- Holds two robot decks apart at a corner, and offers a place to bolt small brackets on the robot's side.
- The decks are 3 mm thick (±8%), with 38 mm between their faces. Each has a slot of 12.7 x 3.25 mm, one straight above the other.
- Bracket pattern: 12.7 mm bore, eight 3.6 mm holes on a 19.6 mm circle.
- Pupils fit it by hand without tools or loose parts, and it must come out again for repair.
- Loads: about 6 N when the top deck is pressed on, sideways knocks from walls, and its share of the robot's 4.4 N weight when snatched up by the top.
- Indoor use; 12,000 a year.

A flat piece standing in both slots does this job. I cut it by laser from 3 mm ABS, which fits the slot and bends without cracking.

The bracket pattern asks for a disc of 30.2 mm, which leaves 3.5 mm outside the holes. Necks 20 mm wide run to the decks and give the tabs their shoulders.

Each end has a two-pronged tab, 12.5 mm wide, with barbs that catch by 0.35 mm. A whole prong, 3.55 mm wide, is too stiff for that. Slits of 0.4 mm free a finger along its outer side, 1.5 mm wide at the root and starting 4.5 mm behind the shoulder. The strain is 1.5 x 1.5 x 0.35 / 7.75² = 1.3%, under the yield of ABS. The rest of the prong fills the slot as a stiff post and takes the knocks. Pinching the tips frees the tab.

The part in build123d (millimetres):

```python
"""Corner strut."""

import math
from build123d import *

SHEET = 3  # grained ABS, for every flat piece
GAP = 38  # between the decks
SLOT_L = 12.7
TAB_W = SLOT_L - 0.2
PRONG_GAP = 5.4  # ends in a half circle behind the shoulder
PRONG_TIP = 2.7  # beyond the deck
FINGER = (1.5, 1.2)  # the part of a prong that bends: at its root, at its head
SLIT, SLIT_DEPTH = 0.4, 4.5  # frees each finger behind the shoulder, as a shorter one would yield
TAB_BARB = 0.45  # beyond the tab's side
BARB = 0.6  # prong()'s default; the strut's tabs take TAB_BARB instead
BARB_LAND = 0.4
BARB_PLAY = 0.25  # every snap spans one sheet
LEAD_IN = 30  # degrees
HUB_BORE, HUB_HOLE, HUB_CIRCLE = 12.7, 3.6, 19.6  # 0.770 inch hub pattern
STRUT_D, STRUT_NECK = 30.2, 20


def spot(x, y, heading, z=0):
    return Location((x, y, z), (0, 0, heading))


def prong(inner, outer, reach=SHEET, barb=BARB):
    """One barbed prong that hangs from a shoulder at y = 0 through a thickness of reach."""
    catch = -reach - BARB_PLAY
    tip = -reach - PRONG_TIP
    nose = outer + barb - (catch - BARB_LAND - tip) * math.tan(math.radians(LEAD_IN))
    with BuildSketch() as sketch:
        Polygon((inner, 0), (inner, tip), (nose, tip), (outer + barb, catch - BARB_LAND), (outer + barb, catch), (outer, catch), (outer, 0), align=None)
    return sketch.sketch


def slit(*points):
    """A round-ended cut along these points."""
    with BuildSketch() as sketch:
        with BuildLine():
            Polyline(*points)
            offset(amount=SLIT / 2)
        make_face()
    return sketch.sketch


def with_snaps(body, shoulders):
    """An upright's outline with a two-pronged snap tab at each shoulder. Each prong's head rides on a long finger;
    the rest of the prong is a stiff post in the deck's slot, which takes knocks across the sheet and stops the finger."""
    side, end, head = TAB_W / 2, SLIT_DEPTH - SLIT / 2, SLIT / 2 - SHEET
    with BuildSketch() as tab:
        add(prong(PRONG_GAP / 2, side, barb=TAB_BARB))
        mirror(about=Plane.YZ)
    with BuildSketch() as cuts:
        add(slit((side - FINGER[0] - SLIT / 2, end), (side - FINGER[1] - SLIT / 2, head), (PRONG_GAP / 4, head)))
        with Locations((side + SLIT / 2, (SLIT_DEPTH - SLIT) / 2)):
            SlotOverall(SLIT_DEPTH + SLIT, SLIT, rotation=90)
        mirror(about=Plane.YZ)
        Circle(PRONG_GAP / 2)
    with BuildSketch() as sketch:
        add(body)
        with Locations(*shoulders):
            add(tab.sketch)
            add(cuts.sketch, mode=Mode.SUBTRACT)
    return sketch.sketch


BOTH_DECKS = [spot(0, -GAP / 2, 0), spot(0, GAP / 2, 180)]


def hub_pattern():
    with BuildSketch() as sketch:
        Circle(HUB_BORE / 2)
        with PolarLocations(HUB_CIRCLE / 2, 8):
            Circle(HUB_HOLE / 2)
    return sketch.sketch


with BuildSketch() as body:
    Circle(STRUT_D / 2)
    Rectangle(STRUT_NECK, GAP)
    add(hub_pattern(), mode=Mode.SUBTRACT)
with BuildPart() as strut:
    extrude(with_snaps(body.sketch, BOTH_DECKS), amount=SHEET)

result = strut.part
```
